Design the right-hand outer wall of a floating pool robot, 20,000 a year. The hull behind it floods. Datum: x outboard from the centreline, y forward, z up from the floor.

The hull lines are given: fullest, 228 out, near y -40, z 56; about 190 out above z 130. The lower edge goes behind a keel lip, z 7.5 to 16. The deck meets it near z 190, with four tongues (9 across the seam, 1.6 thick) at z 183: (170.5, -110), (171.5, -30), (169, 50), (163, 130). At the bow the rounded end of a visor, z 148 to 195, cuts into the side's front edge; it reaches 127 out near z 170, and needs a gap of 0.25.

The chassis offers 4 mm holes, with faces at (148.4, 168, 27), (165.1, -205, 27), (141, 188, 172) and (151, -165, 163).

It carries:
- a 66 mm guide wheel at (196, 210, 50), whose bracket, 30 high, stands on x 158 with holes 8.3 above and below; bumps of 80 N
- a forward-facing 29 mm sensor funnel at (146.5, 216, 158)
- a rub strip with pegs for 4 mm holes at z 50, y -185, -125, -65, -12, 60, 142

Sun, chlorine and salt.

Sun and pool water call for ASA, coloured through. The wall is 2.5 mm and follows the hull lines, so the mould opens sideways.

Four bosses grow inward from the wall to the chassis faces. They start at 7 mm and have 2.8 mm pilots for 3.5 mm screws driven from inboard, so no screw shows on the flank. Pilots that stop 5 to 13 mm short of the outer face would leave solid feet nearly 8 mm across on a 2.5 mm wall, which sink as they cool and show, so the pilots' core pins run on to 2.5 mm from the outer face. That face slopes by up to 40 degrees across the pins, and a square end, 2.5 mm short on its axis, would leave only about 1.2 mm at its edge; the pins' ends are therefore ground to the slope, and the pins keyed against turning. At 2.8 mm all the way, the two lower pins would be about 38 and 44 mm long and bend, so their first 12 mm are 4 mm thick, and their screws are 25 mm long, where the upper two are 13 mm. The bosses' walls are still 2.5 to 2.8 mm thick at the foot, as much as the wall that they stand on or more, so a groove 0.7 mm deep runs round each foot on the inside, and the flank has a grained finish to hide the slight sink that remains. The wheel's pocket stays smooth, because its 1 degree of draft would scuff the grain.

Four shelves at z 183 take the deck's tongues. Each slot is 9.4 mm across the seam, 0.2 mm clear on either side, which keeps the two panels in line. Along the seam it is 4.6 mm, so length errors don't bind. A slide from above forms these slots, and one from the front forms the funnel's seat.

The wheel sits in a pocket 32 mm high, 34 mm wide at its floor and about 73 mm at the wheel's axis, which clears the 66 mm wheel. Two bosses behind the floor take the bracket's screws.

A shallow scoop runs along the flank behind the wheel, and the lower stern corner is clipped.

The part in CadQuery (millimetres):

```python
"""Starboard side."""

import math
import cadquery as cq

SIDES = (1, -1)  # signs; here, above and below the wheel's middle
X, Y, Z = cq.Vector(1, 0, 0), cq.Vector(0, 1, 0), cq.Vector(0, 0, 1)
WALL = 2.5
CHASSIS_WALL = 2.8
SEAM, TUCK = 0.2, 1.4  # half the gap between two panels; how far a panel's inner face stops short of it
DRAFT, RIB_DRAFT = 1.0, 0.6
BOSS = 6.5
PILOT = 2.3
BIG_BOSS = 7.0
BIG_PILOT = 2.8
BIG_CLEAR, PIN_ROOT = 4.0, 12  # the core pins of the two lower pilots are that thick over that length, and their screws that much longer
GROOVE = 0.7  # depth of the grooves round the bosses' feet, against sink marks
WATERLINES = {
    10: [(0, -206), (60, -206), (160, -205), (186, -203), (198, -193), (209, -167), (208, -132), (208, -41), (202, 42), (188, 122), (180, 155), (174, 172), (169, 180), (165, 185), (160, 188), (150, 193), (57, 201), (0, 201)],
    20: [(0, -228), (60, -228), (164, -228), (184, -229), (204, -219), (217, -182), (215, -132), (214, -41), (207, 42), (195, 127), (185, 166), (177, 187), (172, 194), (165, 199), (158, 203), (147, 207), (58, 215), (0, 215)],
    36: [(0, -239), (60, -239), (165, -239), (180, -239), (210, -228), (222, -193), (224, -131), (225, -41), (218, 42), (207, 130), (195, 178), (183, 202), (172, 214), (163, 220), (152, 223), (140, 227), (59, 235), (0, 235)],
    56: [(0, -242), (60, -242), (163, -243), (177, -243), (213, -231), (224, -195), (229, -130), (231, -41), (225, 42), (217, 132), (201, 181), (188, 207), (172, 220), (159, 228), (145, 231), (133, 235), (60, 241), (0, 243)],
    80: [(0, -244), (61, -244), (157, -243), (175, -242), (205, -228), (220, -195), (225, -130), (227, -41), (223, 43), (212, 132), (198, 181), (181, 209), (164, 224), (151, 235), (138, 238), (124, 243), (62, 250), (0, 251)],
    100: [(0, -246), (64, -244), (138, -242), (159, -241), (187, -225), (206, -193), (209, -130), (210, -41), (206, 43), (195, 132), (180, 180), (166, 209), (154, 226), (145, 238), (135, 244), (119, 248), (63, 254), (0, 258)],
    120: [(0, -246), (66, -244), (125, -242), (148, -242), (176, -223), (186, -188), (190, -131), (190, -41), (187, 42), (178, 131), (167, 179), (154, 208), (145, 227), (138, 241), (131, 247), (112, 252), (64, 260), (0, 263)],
    140: [(0, -245), (64, -244), (133, -240), (156, -230), (172, -219), (186, -181), (190, -132), (190, -40), (186, 42), (178, 131), (170, 180), (163, 213), (157, 231), (142, 240), (127, 248), (111, 255), (65, 263), (0, 266)],
    158: [(0, -243), (64, -242), (135, -239), (158, -228), (173, -216), (186, -178), (190, -133), (190, -40), (185, 42), (179, 132), (176, 180), (173, 216), (169, 236), (147, 239), (124, 249), (109, 257), (65, 265), (0, 267)],
    176: [(0, -240), (65, -240), (130, -237), (154, -229), (173, -214), (185, -175), (188, -133), (188, -40), (183, 42), (177, 132), (167, 181), (161, 215), (155, 232), (138, 239), (124, 246), (107, 253), (65, 261), (0, 264)],
}
DECK_SEAM = [(0, -236, 195), (66, -236, 195), (122, -232, 195), (147, -225, 194.5), (168, -207, 193.5), (177, -168, 192), (180, -132, 191), (181, -40, 190), (179, 43, 190),
             (173, 132, 189), (159, 182, 187.5), (147, 210, 186.5), (139, 225, 186), (130, 234, 185.5), (122, 241, 185.5), (104, 249, 185.5), (65, 256, 185.5), (0, 260, 185.5)]
STERN_SEAM = 3
BOW_SEAM = 14
TOP_LINE = 10
VISOR_OUTLINE = [(0, 195.5), (55, 195.5), (98, 194), (118, 190), (127, 181), (128, 166), (124, 153), (110, 148), (60, 148), (0, 148)]
HORN_X, HORN_Y, HORN_Z, HORN_D = 146.5, 216, 158, 29  # the sensor funnel: its place and its width
STRIP_Z = 50
STRIP_PEGS = (-185, -125, -65, -12, 60, 142)
SCOOP_Z, SCOOP_H, SCOOP_END = 53, 33, 121
SCOOP_FLOOR = [(231, -25), (225.5, 10), (219, 45), (211, 78), (203, 105), (197, 128)]
WHEEL_Y = 210
WHEEL_Z = 50
POCKET_X = 158
POCKET_H = 32
FORK_SCREW = 8.3
TAB_Z = 183
SIDE_TABS = [(170.5, -110), (171.5, -30), (169, 50), (163, 130)]
TONGUE_W, TONGUE_T = 9, 1.6
SIDE_SCREWS = [(144.8, 168, 27), (161.5, -205, 27)]  # where the heads of the two lower screws bear, on the chassis's inboard walls
SIDE_LUGS = [(138, 188, 172), (148, -165, 163)]
LUG_T = 3.0


def blend(points, t):
    """The point at t on the uniform cubic B-spline that these points control; t counts points."""
    k = min(max(math.floor(t), 0), len(points) - 2)
    f, b, c = t - k, points[k], points[k + 1]
    a = points[k - 1] if k else [2 * p - q for p, q in zip(b, c)]
    d = points[k + 2] if k + 2 < len(points) else [2 * q - p for p, q in zip(b, c)]
    w = ((1 - f) ** 3, 3 * f**3 - 6 * f * f + 4, -3 * f**3 + 3 * f * f + 3 * f + 1, f**3)
    return tuple((w[0] * p + w[1] * q + w[2] * r + w[3] * s) / 6 for p, q, r, s in zip(a, b, c, d))


def flip(p):
    return (-p[0], *p[1:])


def ring(half, t):
    """The same on a closed curve that is symmetric about x = 0, of which one half is given."""
    last = len(half) - 1
    if not 0 <= t <= last:
        return flip(ring(half, -t if t < 0 else 2 * last - t))
    return blend([flip(half[1]), *half, flip(half[-2])], t + 1)


def steps(a, b, n):
    return [a + (b - a) * k / n for k in range(n + 1)]


def outline(half, grow=0.0, per=4):
    """Points all round a symmetric outline, moved outward by grow."""
    last, points = len(half) - 1, []
    way = 1 if half[0][1] < half[-1][1] else -1
    for t in steps(-last, last, 2 * last * per)[:-1]:
        (x0, y0), (x, y), (x1, y1) = (ring(half, t + e) for e in (-0.01, 0, 0.01))
        k = way * grow / math.hypot(x1 - x0, y1 - y0)
        points.append((x + k * (y1 - y0), y - k * (x1 - x0)))
    return points


def spline(points, closed=False):
    return cq.Edge.makeSpline([cq.Vector(p) for p in points], periodic=closed, parameters=[float(k) for k in range(len(points) + closed)])


columns = {}


def skin_column(u):
    if u not in columns:
        columns[u] = [(*ring(line, u), z) for z, line in WATERLINES.items()] + [ring(DECK_SEAM, u)]
    return columns[u]


def skin(u, v):
    """The outside of the hull: u runs from stern to bow, v from the keel up to the deck."""
    return blend(skin_column(u), v)


def net(surface, us, vs, depth=0.0, trim=(0, 0, 0, 0)):
    """Rows of points at depth under a surface; trim keeps them in from its four borders."""
    def rates(u, v, e=1e-3):
        return [(cq.Vector(surface(u + p, v + q)) - cq.Vector(surface(u - p, v - q))) * (1 / (2 * e)) for p, q in ((e, 0), (0, e))]

    rows = []
    for j, v in enumerate(vs):
        rows.append([])
        for i, u in enumerate(us):
            du, dv = rates(u, v)
            s, t = i / (len(us) - 1), j / (len(vs) - 1)
            normal = du.cross(dv).normalized()
            shift = dv.cross(normal).normalized() * (trim[0] * (1 - s) ** 6 - trim[1] * s**6) + normal.cross(du).normalized() * (trim[2] * (1 - t) ** 6 - trim[3] * t**6)
            rows[-1].append(cq.Vector(surface(u, v)) + shift - normal * depth)
    return rows


def sheet(rows):
    return cq.Solid.makeLoft([cq.Wire.assembleEdges([spline(row)]) for row in rows]).Faces()[0]


def border(face, a, b):
    """The edge of a face that runs between two of its corners."""
    return min(face.Edges(), key=lambda e: min((e.startPoint() - p).Length + (e.endPoint() - q).Length for p, q in ((a, b), (b, a))))


def panel(outer, inner):
    """The wall between two nets."""
    faces = [sheet(outer), sheet(inner)]
    for (i, j), (k, m) in (((0, 0), (0, -1)), ((-1, 0), (-1, -1)), ((0, 0), (-1, 0)), ((0, -1), (-1, -1))):
        faces.append(cq.Face.makeRuledSurface(*(border(f, rows[i][j], rows[k][m]) for f, rows in zip(faces, (outer, inner)))))
    return cq.Solid.makeSolid(cq.Shell.makeShell(faces))


def skin_x(y, z):
    """How far the side stands out at that place."""
    u, v = 7.0, 3.0
    for _ in range(60):
        p = skin(u, v)
        u, v = u + (y - p[1]) / 110, v + (z - p[2]) / 28
    return skin(u, v)[0]


def lean(length, draft=DRAFT):
    return length * math.tan(math.radians(draft))


def bore(at, d, length, way=Z):
    return cq.Solid.makeCylinder(d / 2, length, cq.Vector(at), way)


def cone(at, d, length, way=Z, draft=RIB_DRAFT):
    """d across at the start, and widening along its way by the draft."""
    return cq.Solid.makeCone(d / 2, d / 2 + lean(length, draft), length, cq.Vector(at), way)


def pilot(at, way, depth=10.0, d=PILOT):
    """The hole for a thread-forming screw, with its lead-in."""
    return cone(at, d + 0.1, depth, way, -RIB_DRAFT).fuse(cq.Solid.makeCone(d / 2 + 0.4, d / 2, 0.4, cq.Vector(at), way))


def plane(at, way):
    """Across the way, with its x along x, or along y if the way is x."""
    return cq.Plane(cq.Vector(at), Y if abs(way.x) > 0.9 else X, way)


def rounded(where, w, h, r):
    corners = [(-w / 2, -h / 2), (w / 2, -h / 2), (w / 2, h / 2), (-w / 2, h / 2)]
    wire = cq.Wire.makePolygon([cq.Vector(x, y, 0) for x, y in corners], close=True)
    if r > 0:
        wire = wire.fillet2D(min(r, w / 2 - 0.05, h / 2 - 0.05), wire.Vertices())
    return wire.moved(cq.Location(where))


def taper(at, w, h, r, length, way=Z, draft=RIB_DRAFT):
    """A rounded bar, w by h at the start, that widens along its way by the draft."""
    g, start = lean(length, draft), cq.Vector(at)
    return cq.Solid.makeLoft([
        rounded(plane(start, way), w, h, r),
        rounded(plane(start + way * length, way), w + 2 * g, h + 2 * g, max(r + g, 0.2) if r else 0),
    ], True)


def drafted(half, grow, y, ends):
    """An outline (x, z) that holds at y, drawn out between two ends and widening toward the second."""
    return cq.Solid.makeLoft([
        cq.Wire.assembleEdges([spline([(x, end, z) for x, z in outline(half, grow + s * lean(abs(end - y), 1.5))], True)])
        for s, end in zip((-1, 1), ends)
    ], True)


def clipped(shapes, room):
    return [s for shape in shapes for s in shape.intersect(room).Solids()]


def tab(x, y, way, length):
    """A shelf under the deck's seam that runs out that way into its panel."""
    return taper(cq.Vector(x, y, TAB_Z) - way * (TONGUE_W / 2 + 3), 16, 1.6, 0.5, length, way, 0.52)


def tab_slot(x, y):
    """Close on the tongue across the seam, and loose along it."""
    return taper((x, y, TAB_Z - 2), TONGUE_W + 0.4, TONGUE_T + 3, 0, 70, Z, 0.52)


def visor_opening(grow=0.25):
    return drafted(VISOR_OUTLINE, grow, 250, (228, 280))


def side_net(depth=0.0, trim=SEAM):
    return net(skin, steps(STERN_SEAM, BOW_SEAM, 55), steps(0, TOP_LINE, 30), depth, (trim,) * 4)


def along_side(line, x1, z0, z1):
    """All that lies between a curve in plan and the plane at x1."""
    curve = spline([(x, y, z0) for x, y in line])
    a, b = curve.startPoint(), curve.endPoint()
    corners = [b, cq.Vector(x1, b.y, z0), cq.Vector(x1, a.y, z0), a]
    lines = [cq.Edge.makeLine(p, q) for p, q in zip(corners, corners[1:])]
    face = cq.Face.makeFromWires(cq.Wire.assembleEdges([curve, *lines]))
    return cq.Solid.extrudeLinear(face, Z * (z1 - z0))


def scoop(grow=0.0):
    floor = [(x - grow, y) for x, y in (blend(SCOOP_FLOOR, t) for t in steps(0, len(SCOOP_FLOOR) - 1, 10))]
    bar = taper((190, (SCOOP_END - 22) / 2, SCOOP_Z), SCOOP_END + 18 + 2 * grow, SCOOP_H - 4 + 2 * grow, 9 + grow, 50, X, 4)
    return bar.intersect(along_side(floor, 250, 20, 90))


def wheel_pocket(grow=0.0):
    rows = [(POCKET_X, 17), (167, 27), (181, 34.5), (200, 37), (225, 38)]
    return cq.Solid.makeLoft([
        rounded(plane((x - grow * (x == POCKET_X), WHEEL_Y, WHEEL_Z), X), 2 * (half + grow * (1.4 if x < 170 else 1.1)), POCKET_H + 2 * (grow + lean(x - POCKET_X)), 7 + grow)
        for x, half in rows
    ], True)


def under(depth):
    """All that lies more than depth behind the outer face."""
    return cq.Solid.extrudeLinear(sheet(side_net(depth, 0.6)), X * -110)


def side_blank():
    """The starboard side as the two halves of its mould form it."""
    inside = under(WALL / 2)
    screws = [(x + CHASSIS_WALL + 0.8, y, z) for x, y, z in SIDE_SCREWS] + [(x + LUG_T, y, z) for x, y, z in SIDE_LUGS]
    threads = [(x + PIN_ROOT, y, z) for x, y, z in screws[:2]] + screws[2:]  # where the screws begin to bite
    fork = [(POCKET_X, WHEEL_Y, WHEEL_Z + s * FORK_SCREW) for s in SIDES]

    body = panel(side_net(), side_net(WALL, TUCK))  # its outer face is grained
    body = body.cut(*clipped([cone(at, BIG_BOSS + 5, 70, X, -0.52) for at in screws], under(WALL - GROOVE))).clean()  # the bosses fill the middles of these, and leave the grooves
    body = body.cut(visor_opening(), taper((188, -210, 6), 50, 13.6, 0, 8, -X, 35)).clean()  # the corner at the keel is clipped
    body = body.fuse(*clipped([scoop(WALL), wheel_pocket(WALL)], inside)).clean()
    body = body.fuse(*clipped([cone(at, BIG_BOSS, 70, X, 0.52) for at in screws] + [tab(x, y, X, 30) for x, y in SIDE_TABS], inside)).clean()
    body = body.fuse(*[cone(cq.Vector(at) - X * 10, BOSS, 8.5, X) for at in fork]).clean()
    body = body.cut(*scoop().Solids(), wheel_pocket()).clean()
    body = body.cut(*[cone(at, BIG_CLEAR, PIN_ROOT, X, -RIB_DRAFT) for at in screws[:2]]).clean()
    # the pilots end on the slope of the wall's inner face, so that the wall keeps its thickness under them
    pilots = clipped([pilot(at, X, skin_x(*at[1:]) - at[0], BIG_PILOT) for at in threads], under(WALL))
    body = body.cut(*pilots, *[pilot(at, -X, 11) for at in fork]).clean()
    return body.cut(*[bore((190, y, STRIP_Z), 4, 50, X) for y in STRIP_PEGS]).clean()


def side_slides():
    return {"+Y": [cone((HORN_X, HORN_Y + 8, HORN_Z), HORN_D + 0.1, 70, Y)], "+Z": [tab_slot(x, y) for x, y in SIDE_TABS]}


result = cq.Workplane(obj=side_blank())
for cores in side_slides().values():
    for core in cores:
        result = result.cut(cq.Workplane(obj=core))
```
